A contactor's exchangeable coil needs a carrier for 4,550 turns of 0.14 mm wire giving off about 2 W, 300,000 a year. In mm from the plane where housing ribs press on it (x ±17.7 to 20, z ±11.7 to 12.8) and the magnet's axis, the base supports it at depth 3; magnet legs 14 x 12 enter from both ends, the front one moving 5, with the core's yoke at depth 22, its outer legs beyond z ±15.5 and side walls at x ±16.1; two housing screens (x ±17.6 to 18.7, z 13.2 to 23.7) reach back to depth 2.8; a return spring of 22 outside diameter bears at depth 1.5 with up to 4.5 N. Two terminals with 2 wide tails sit at x ±16.4, z 29.5, lower edges at z 25.9, backs at depth 1.5, on 5 diameter collars, and take 1.2 N m; the rating must show through an opening 24.6 wide above z 25, and the inner lead must stay clear of the turns.

The winding needs nearly all the room between the magnet's legs. Its copper fills 4,550 x 0.0154 = 70 mm² of a space 17.35 mm long and 7 mm deep, or 58%. I therefore keep the tube's wall to about 1 mm and mould it in PBT-GF30 V0, which is stiff, flame resistant and takes up little moisture.

The bore is 14.8 x 12.8 mm at the front, 0.4 mm clear of the moving leg on each side, with a 20° lead-in. A cup of 22.6 mm inside diameter centres the return spring.

Two arms carry the terminals. Their square 4.8 mm nests crush on the 5 mm collars, and a ledge below each terminal takes the screw's torque. Posts on the arms reach forward to the housing's ribs, so the bobbin is trapped without screws of its own.

The inner lead lies in a 1.2 mm groove sunk in the front flange, clear of the turns. A hollow block 24.2 mm wide shows the rating.

The model, in CadQuery:

```python
"""Bobbin. X runs across and Z up from the magnet's axis; Y runs to the rear, with the plane of the housing's ribs at Y = 34.5."""

import cadquery as cq

DRAFT = 0.5
WALL = 1.5
PLAY = 0.2
CRUSH = 0.1
EDGE = 0.4
SIDES = (1, -1)
HALF = 22.5
TOP = 37
SEAM = 34.5
UPPER_Z = 29.5
COIL_X = 16.4
STRIP = 1.5
THREAD = 3.5
PAD = 3.6
TAIL_W = 2
PLATE_BACK = 18.6
STACK = 14
YOKE = 6
CENTRE_LEG = 12
CORE_BACK = 62.5
YOKE_BACK = PLATE_BACK + YOKE
SPOOL_Y, SPOOL_BACK, FLANGE_X, FLANGE_Z, CROWN = 36, CORE_BACK - YOKE, 15.6, 15, 0.15
SEAT = SPOOL_Y + WALL
TUBE_X = 8.3
TUBE_Z = 7.3
TUBE_R = 1
BUILD = 7
LEAD_Y, LEAD_Z, LEAD_W = SPOOL_Y + 0.8, 1, 1.2  # floor, middle and width of the grooves for the leads
COIL_FROM, COIL_TO = SEAT + CROWN, SPOOL_BACK - WALL
ARM_IN, ARM_OUT, ARM_TOP, POST_Z = 10.8, 20, UPPER_Z + PAD, 11.5
RETURN_SPRING = (0.9, 22, 2, 21, SPOOL_Y - YOKE_BACK)
DECK = 25.4
CHAMBER = DECK - WALL
LABEL_X = 12.1
HOOD_Y = 26.8
HOOD_Z = 35.2


def pair(x0, x1, z0, z1, start, end):
    """A block on each side of the bobbin, from start to end along Y."""
    return (
        cq.Workplane("XZ", origin=(0, start, 0))
        .pushPoints([(s * (x0 + x1) / 2, (z0 + z1) / 2) for s in SIDES])
        .rect(x1 - x0, z1 - z0)
        .extrude(start - end)
    )


def hood(inset, low):
    """The sloping block that carries the coil's rating, or the hollow in it."""
    above = (
        cq.Workplane("YZ")
        .polyline([(HOOD_Y, HOOD_Z - inset), (SEAT, TOP - inset), (SEAT, TOP + 1), (HOOD_Y, TOP + 1)])
        .close()
        .extrude(HALF, both=True)
    )
    return (
        cq.Workplane("XZ", origin=(0, SEAT, 0))
        .center(0, (low + TOP + 1) / 2)
        .rect(2 * (LABEL_X - inset), TOP + 1 - low)
        .extrude(SEAT - HOOD_Y, taper=DRAFT)
        .cut(above)
        .faces(">Z")
        .edges("<X or >X")
        .fillet(EDGE if inset else 1)
    )


nest = THREAD + STRIP - 2 * CRUSH
part = hood(0, DECK + 0.1).cut(hood(LABEL_X - ARM_IN, DECK - 1))

# spool, cup for the return spring and arms for the terminals
for face, edge, middle in ((SPOOL_Y, SEAT, COIL_FROM), (SPOOL_BACK, COIL_TO + CROWN, COIL_TO)):
    flange = (
        cq.Workplane("XY")
        .polyline([(FLANGE_X, face), (FLANGE_X, edge), (0, middle), (-FLANGE_X, edge), (-FLANGE_X, face)])
        .close()
        .extrude(FLANGE_Z, both=True)
    )
    part = part.union(flange)

tube = (
    cq.Workplane("XZ", origin=(0, SEAT, 0))
    .polyline([
        (0, TUBE_Z), (TUBE_X, TUBE_Z - 0.1), (TUBE_X, 0.1 - TUBE_Z),
        (0, -TUBE_Z), (-TUBE_X, 0.1 - TUBE_Z), (-TUBE_X, TUBE_Z - 0.1),
    ])
    .close()
    .extrude(SEAT - SPOOL_BACK)
    .faces("<X or >X")
    .edges("|Y")
    .fillet(TUBE_R)
)
cup = (
    cq.Workplane("XZ", origin=(0, SPOOL_Y, 0))
    .circle(RETURN_SPRING[1] / 2 + 1.3)
    .circle(RETURN_SPRING[1] / 2 + 0.3)
    .extrude(SPOOL_Y - SEAM)
)
bore = (
    cq.Workplane("ZX", origin=(0, SPOOL_Y, 0))
    .rect(CENTRE_LEG + 4 * PLAY, STACK + 4 * PLAY)
    .extrude(SPOOL_BACK - SPOOL_Y, taper=DRAFT)
)
# lead-in for the armature
lead_in = (
    cq.Workplane("ZX", origin=(0, SPOOL_Y, 0))
    .rect(CENTRE_LEG + 8 * PLAY, STACK + 8 * PLAY)
    .extrude(SEAT - SPOOL_Y, taper=20)
)
part = part.union(tube).union(cup).cut(bore).cut(lead_in)

part = part.union(pair(ARM_IN, ARM_OUT, -POST_Z - WALL, ARM_TOP, SEAT, SPOOL_Y))
# room for the housing's screen
part = part.cut(pair(COIL_X + TAIL_W / 2, ARM_OUT, POST_Z + WALL, CHAMBER, SPOOL_Y, SEAT))
# posts behind the housing's ribs
posts = (
    cq.Workplane("XZ", origin=(0, SPOOL_Y, 0))
    .rarray(COIL_X - 2.5 + ARM_OUT, 2 * POST_Z + WALL, 2, 2)
    .rect(ARM_OUT - COIL_X + 2.5, WALL)
    .extrude(SPOOL_Y - SEAM)
)
part = part.union(posts)
# ledge that takes the screw's torque
part = part.union(pair(ARM_IN, ARM_OUT, CHAMBER, UPPER_Z - PAD - CRUSH, SPOOL_Y, SEAM))
for z, wide in ((POST_Z, TAIL_W + CRUSH), (DECK, TAIL_W + 1)):
    part = part.cut(pair(COIL_X - wide / 2, COIL_X + wide / 2, z - 2, z + 2, SPOOL_Y, SEAM))
# its flats crush on the terminal's collar
part = part.cut(
    pair(COIL_X - nest / 2, COIL_X + nest / 2, UPPER_Z - nest / 2, UPPER_Z + nest / 2, SPOOL_Y, SEAT)
    .edges("|Y")
    .fillet(WALL)
)
# a lead lies sunk in the flange, clear of the turns, and passes to the front through a notch
part = part.cut(pair(TUBE_X, ARM_OUT, LEAD_Z - LEAD_W / 2, LEAD_Z + LEAD_W / 2, LEAD_Y, LEAD_Y + 2))
part = part.cut(pair(TUBE_X + BUILD - 1, ARM_OUT, LEAD_Z - WALL, LEAD_Z + WALL, SPOOL_Y, COIL_FROM))

result = part
```
